A jib that carries a sack-handling arm is propped from below by one long strut, 150 a year. Taking the column's axis as datum, the strut starts on the vertical face of a post at 215 mm. It ends at 1,660 mm, on the vertical end of a 40 mm square tube that lies against the jib's underside, and its centre is 248 mm higher there. The top of its upper end must not stand above that tube. It is pressed with about 14 kN along its length whenever a sack hangs at full reach. Both ends are welded shut all round.

A strut this long is sized by buckling. The distance between the faces is 1,466 mm along its axis. Square tube, 40 × 40 × 3 mm, has a second moment of area of about 93,000 mm⁴ and would buckle near 90 kN with pinned ends, some six times the load. Direct stress is only about 33 MPa. S355 is used, as for the tubes it joins.

The strut rises at 9.7°, and both ends are sawn plumb at that angle, so they sit flat on the vertical faces. The cut makes each end 40.6 mm high, close enough to the 40 mm tube to weld all round. Under the jib the top of that joint is out of reach, so strut and tube are welded together first, and the bead is ground flush on top before the pair goes in.

Welding closes both ends, so a 5 mm vent in the underside, 60 mm from the lower end, lets hot gas out. It is no drain: the strut falls another 10 mm from the vent to its lower end, and water would stand there. So the vent is closed with sealant once the strut is welded and painted.

CAD program (build123d, mm):

```python
"""Brace. Its origin is the middle of its lower end, 215 mm from the column's axis; x runs up along the strut, which is drawn level and rises by BRACE_ANGLE in place."""

import math
from collections import namedtuple
from build123d import *

Tube = namedtuple("Tube", "w h wall")  # hollow section; its corner radius is twice the wall
JIB, JIB_L, JIB_TOP = Tube(70, 70, 5), 1960, 1800
POST_X = 180
BRACE, BRACE_FROM_Z, BRACE_FLAT, TOE_L = Tube(40, 40, 3), 1462, 40, 260
TOE_Z = JIB_TOP - JIB.h - BRACE.h / 2
BRACE_X0, BRACE_X1, BRACE_TO_Z = POST_X + JIB.w / 2, JIB_L - BRACE_FLAT - TOE_L, TOE_Z - 0.4
BRACE_L = math.hypot(BRACE_X1 - BRACE_X0, BRACE_TO_Z - BRACE_FROM_Z)
BRACE_ANGLE = math.degrees(math.atan2(BRACE_TO_Z - BRACE_FROM_Z, BRACE_X1 - BRACE_X0))
VENT_D, VENT_FROM = 5, 60


def hollow_section(tube, plane):
    with BuildSketch(plane) as section:
        RectangleRounded(tube.w, tube.h, 2 * tube.wall)
        RectangleRounded(tube.w - 2 * tube.wall, tube.h - 2 * tube.wall, tube.wall, mode=Mode.SUBTRACT)
    return section.sketch


def facing(at, normal, across=None):
    """A place whose z points along normal."""
    return Location(Plane(at, across, normal) if across else Plane(at, z_dir=normal))


with BuildPart() as brace:
    extrude(hollow_section(BRACE, Plane.YZ.offset(-BRACE.h)), BRACE_L + 2 * BRACE.h)
    plumb = Vector(1, 0, 0).rotate(Axis.Y, BRACE_ANGLE)
    split(bisect_by=Plane((0, 0, 0), z_dir=plumb))
    split(bisect_by=Plane((BRACE_L, 0, 0), z_dir=-plumb))
    with Locations(facing((VENT_FROM, 0, -BRACE.h / 2), (0, 0, -1))):
        Hole(VENT_D / 2, BRACE.wall + 1)

result = brace.part
```
